Design the shaft of a 5.5 kW servo motor: 36 N m continuous, 100 N m peak, 4000 rpm at most. Positions are behind the motor's mounting face; minus is in front.

- Gear or coupling: 35 mm bore, from −7 mm outward to about −79, with a 10 × 8 × 50 key and an M8 end screw
- Lip seal 40 × 55 × 7 at −5 to 2
- Ball bearings 6208 at 10 to 28 and 6206 at 135 to 151; the rear one slides in its housing
- Magnet rotor, 48 mm bore, 38 to 125
- Brake disc, 25 mm bore, 157 to 177, 40 N m; the brake ends at 195
- Encoder magnet's holder, 10 mm bore, 4 mm deep, on the end at 195
- Worst side load: 2.2 kN from gear teeth at −66.5
- 1200 a year

Everything goes on from one end or the other, so the diameters fall both ways from the 48 mm rotor seat: 40 and 35 mm toward the gear; 36, 30, 25 and 10 mm toward the encoder. Each bearing's inner ring meets a shoulder, at 28 and at 135 mm.

The 40 mm land runs on from the bearing through the seal to −7 mm. Its end is the gear's stop, which keeps the gear 2 mm clear of the seal.

At that step the teeth's load bends the 35 mm land with 2.2 kN × 59.5 mm = 131 N m, or 31 MPa. 42CrMo4 carries this easily under reversing load. Quenched and tempered to about 30 HRC, it is too soft for the seal, though: at 4000 rpm the lip runs at 8.4 m/s, which takes a track of 55 HRC. The 40 mm land must be induction-hardened to that at least from −5 to 2 mm, before it is ground.

The shaft is turned from bar against a tailstock, as it is 276.5 mm long. The keyway is milled 5 mm deep, the seal's track is hardened, and track and seats are ground. An M8 thread, 20 mm deep, takes the end screw.

The model, in FreeCAD:

```python
"""Main motor shaft."""

import math

import FreeCAD as App
import Part
from FreeCAD import Vector

DRILL_POINT = 140
PITCH = {8: 1.25}
TAP_DRILL = {8: 6.8}


class MAIN:
    z = (20, 38, 125, 185, 258)
    shaft = (35, 79)
    key = (10, 8, 50)
    recess = (146, 10)
    front = (40, 80, 18)
    rear = (30, 62, 16)
    rotor = (48, 95)
    brake = (25, 110, 40)


PILOT_H = 5
GEAR_SHOULDER = PILOT_H + 2  # the gear on the shaft stands clear of the shield and its seal
MAGNET_SPIGOT = (10, 3)


def steps(*lands, chamfer=0.5):
    """One side of a turned section as (r, z), from lands (diameter, from z, to z); edges that stand out are chamfered."""
    points = []
    for k, (d, z0, z1) in enumerate(lands):
        first, last = (chamfer * (not 0 <= j < len(lands) or d - lands[j][0] > 2 * chamfer) for j in (k - 1, k + 1))
        points += [(d / 2 - first, z0), (d / 2, z0 + first), (d / 2, z1 - last), (d / 2 - last, z1)]
    return list(dict.fromkeys(points))


def tapped_hole(d, depth, z):
    """One side of a tapped hole as (r, z), going up from its mouth at z."""
    core = TAP_DRILL[d] / 2
    drilled = z + depth + 3 * PITCH[d]
    tip = drilled + core / math.tan(math.radians(DRILL_POINT / 2))
    return [(d / 2, z), (d / 2, z + depth), (core, z + depth), (core, drilled), (0, tip)]


def spin(outer, inner):
    """Revolves a turned section about Z; both sides run from low z to high z."""
    points = [Vector(r, 0, z) for r, z in outer + inner[::-1]]
    face = Part.Face(Part.makePolygon(points + points[:1]))
    return face.revolve(Vector(0, 0, 0), Vector(0, 0, 1), 360)


def keyway(m):
    """The key's slot along Z, open towards +X."""
    width, height, length = m.key
    r, depth, above = width / 2, height - 3, 1  # DIN 6885
    x = m.shaft[0] / 2 + above
    middle = 8 + length / 2 - m.shaft[1]
    low, high = middle - length / 2 + r, middle + length / 2 - r
    slot = Part.Wire([
        Part.LineSegment(Vector(x, r, low), Vector(x, r, high)).toShape(),
        Part.Arc(Vector(x, r, high), Vector(x, 0, high + r), Vector(x, -r, high)).toShape(),
        Part.LineSegment(Vector(x, -r, high), Vector(x, -r, low)).toShape(),
        Part.Arc(Vector(x, -r, low), Vector(x, 0, low - r), Vector(x, r, low)).toShape(),
    ])
    return Part.Face(slot).extrude(Vector(-depth - above, 0, 0))


m = MAIN
brake_z = m.z[3] - 30
front, rear, top = m.z[1] - m.recess[1], m.z[2] + m.recess[1], brake_z + m.brake[2]
start, end = 0.5 - m.shaft[1], top + MAGNET_SPIGOT[1]

outer = steps(
    (m.shaft[0], start, -GEAR_SHOULDER),
    (m.front[0], -GEAR_SHOULDER, front),
    (m.rotor[0], front, rear - 8),
    (m.rear[0] + 6, rear - 8, rear),
    (m.rear[0], rear, brake_z + 2),
    (m.brake[0], brake_z + 2, top),
    (MAGNET_SPIGOT[0], top, end),
)
shaft = spin(outer, tapped_hole(8, 20, start) + [(0, end)])

result = shaft.cut(keyway(m))
Part.show(result)
```
